A quadcopter's electronics sit between two plates that must stay 20 mm apart, and ten of these parts hold them so. M3 screws enter both ends on one axis, up to 7.5 mm deep from below and up to 8 mm from above. The upper plate carries 1.06 kg of pack and camera, which at full thrust presses with about 60 N over all ten. A soft mount at the tail slips over two of them and will be bored to suit. At ten a craft, 20,000 are needed a year.

Twenty thousand small round posts suit a bar lathe. Aluminium 6061-T6 keeps them light and takes a clean thread, and anodising protects them.

The length is the plates' gap, 20 mm. A 5 mm diameter leaves 1 mm of wall outside the M3 thread. Its section there is π/4 x (5² - 3²) = 12.6 mm², so a post's 6 N share of the load is only 0.5 MPa. Wall for the thread sets the diameter, not the load.

A 2.5 mm hole runs right through, so one drilling serves both threads. Each end is tapped 9 mm deep, 1 mm more than the deepest screw, and the two screws cannot meet. Both ends are alike, so the post fits either way up. The outer edges have a 0.2 mm chamfer.

The model, in CadQuery:

```python
"""Standoff."""

import cadquery as cq

STANDOFF_L = 20
STANDOFF_D, STANDOFF_TAP_L = 5, 9
d = STANDOFF_D
length = STANDOFF_L
thread = 3
depth = STANDOFF_TAP_L

core = thread - {2: 0.4, 3: 0.5}[thread]
post = (
    cq.Workplane("XY")
    .circle(d / 2)
    .extrude(length)
    .edges("%CIRCLE")
    .chamfer(0.2)
    .faces(">Z")
    .workplane()
    .hole(core)
    .faces(">Z")
    .workplane()
    .hole(thread, depth)
    .faces("<Z")
    .workplane()
    .hole(thread, depth)
)

result = post
```
